Three of these pump oil at up to 565 bar in a hand tool; 9,000 a year. An eccentric drives each outward, and a spring brings it back. Distances are from the shaft's axis, along the bore.

- Bore: 7 mm H5, hardened and tempered steel. There is no room for a packing.
- Drive: a hardened ring 16 mm across and 12 mm wide, 1.45 mm off centre, so its surface moves between 6.55 and 9.45 mm.
- Inlet: a window in the bore's side from 13.7 to 16.7 mm. It must be open at the inner end of the stroke and shut for at least 2 mm of the outward travel.
- Delivery valve: a flat face at 19.5 mm that the ram must not touch.
- Spring: 4.4 mm outside, 6 mm solid, standing between ram and valve face.
- Speed 2,730 rpm, oil up to 80 °C.
- It is fitted from the outer end of the bore.

With no packing, the fit has to seal. I grind the ram to 6.99 mm h5, which leaves 0.010 to 0.022 mm in the bore.

At 9.5 mm long, its top edge moves from 16.05 to 18.95 mm. It opens the window by 0.65 mm, pumps over the next 2.25, and stops 0.55 short of the valve. That edge stays square, because it does the shutting. Only the foot has a chamfer, 0.3 mm, to lead it into the bore.

The spring cannot fit in 0.55 mm, so the ram is hollow: 4.7 mm wide above a 2 mm floor. At the outer end the spring still has 8.05 mm.

The load is 38.4 mm² x 56.5 MPa = 2.2 kN, on a line that wanders 1.45 mm to each side of the foot. At the shortest line, 5.7 mm, contact pressure on the 16 mm ring is about 1,300 MPa. That calls for bearing steel 100Cr6 at 60 HRC, turned, hardened and then ground.

The model, in OpenSCAD:

```openscad
// Pump ram. z runs outward along the bore from the ram's foot, not from the shaft's axis.

$fn = 96;

RAM_PLAY = 0.01;
RAM_D = 7;
RAM_L = 9.5;
RAM_FLOOR = 2;
RAM_HOLLOW_D = 4.7;
RAM_LEAD = 0.3;
RAM_R = (RAM_D - RAM_PLAY) / 2;

eps = 0.01;

difference() {
    union() {
        // the foot's chamfer leads it past the valve seat; the top edge stays square, and shuts the inlet
        cylinder(h = RAM_LEAD, r1 = RAM_R - RAM_LEAD, r2 = RAM_R);
        translate([0, 0, RAM_LEAD])
            cylinder(h = RAM_L - RAM_LEAD, r = RAM_R);
    }
    translate([0, 0, RAM_FLOOR])
        cylinder(h = RAM_L - RAM_FLOOR + eps, d = RAM_HOLLOW_D);
}
```
